We need the base of a bracket that holds a steering servo out from a model aircraft's nose gear. Origin: centre of the servo body, on the base's underside; x runs away from the gear.

- Servo: standard body, up to 40 × 20 mm, lowered in from above. Its four 2.85 mm screws stand at (±24.5, ±5), with nuts below.
- Its lead comes attached. The lead's grommet is 6.6 mm wide and reaches x = −20.95. The lead, 3.3 mm wide, folds against it and reaches x = −22.05.
- A steel boss at (−59.8, 0) plugs into the gear. It is 12.64 mm across below the base, with an 8.8 mm spigot pointing up.

The steering link pulls 18 N in any level direction, 20.9 mm above the origin and up to 15.9 mm from the servo's output at x = −9.8. Stay between x = −75 and 35. It sees grass, splashes and vibration. We build 2,000 a year.

Everything lies in one plane, so a flat blank does the job. I cut it by laser from 3 mm S235, which welds to the steel boss and needs no die at 2,000 a year.

The window is 40.5 × 20.5 mm. At its gear end a notch 7.2 mm wide runs to x = −21.4 for the grommet, and one 3.8 mm wide runs on to x = −23 for the folded lead. The screw holes are 3.2 mm, and the boss's spigot enters a 9 mm hole.

The frame is 26 mm wide, which leaves 2.75 mm rails beside the window. Tipping by the link puts 7.5 N on each rail at 44.75 mm, or 81 MPa, and sideways bending adds 33 MPa: some 115 MPa against 235 MPa. In 2 mm sheet the sum would be about 230 MPa. Toward the boss the plate narrows to a 14 mm arm, which saves mass and still leaves 2.5 mm each side of the spigot's hole.

The model, in OpenSCAD:

```openscad
// Plate.

$fn = 96;
eps = 0.01;

plate_t = 3;
plate_corner_r = 1.2;
frame_w = 26;
frame_end_x = 29;
shoulder_x = -32;
arm_w = 14;
arm_end_x = -66.5;
window_l = 40.5;  // for a standard 40 x 20 servo
window_w = 20.5;
window_r = 0.8;
notches = [[7.2, -21.4], [3.8, -23]];  // width and end; they let the grommet and the bent lead through
bolt_x = 24.5;  // standard servo pattern, 49 x 10
bolt_y = 5;
bolt_hole = 3.2;
spigot_hole = 9;
out_x = -9.8;
boss_x = out_x - 50;

module rounded_rect(l, w, r) {
    offset(r = r)
        square([l - 2 * r, w - 2 * r], center = true);
}

module outline() {
    // outer corners first, then the inner ones at the shoulder
    offset(r = -plate_corner_r) offset(delta = plate_corner_r)
        offset(r = plate_corner_r) offset(delta = -plate_corner_r)
            polygon([
                [frame_end_x, frame_w / 2],
                [shoulder_x, frame_w / 2],
                [shoulder_x, arm_w / 2],
                [arm_end_x, arm_w / 2],
                [arm_end_x, -arm_w / 2],
                [shoulder_x, -arm_w / 2],
                [shoulder_x, -frame_w / 2],
                [frame_end_x, -frame_w / 2]
            ]);
}

module openings() {
    rounded_rect(window_l, window_w, window_r);
    for (n = notches)
        translate([n[1] / 2, 0])
            rounded_rect(-n[1], n[0], window_r);
    for (i = [-1, 1], j = [-1, 1])
        translate([i * bolt_x, j * bolt_y])
            circle(d = bolt_hole);
    translate([boss_x, 0])
        circle(d = spigot_hole);
}

module plate() {
    difference() {
        linear_extrude(plate_t)
            outline();
        translate([0, 0, -eps])
            linear_extrude(plate_t + 2 * eps)
                openings();
    }
}

plate();
```
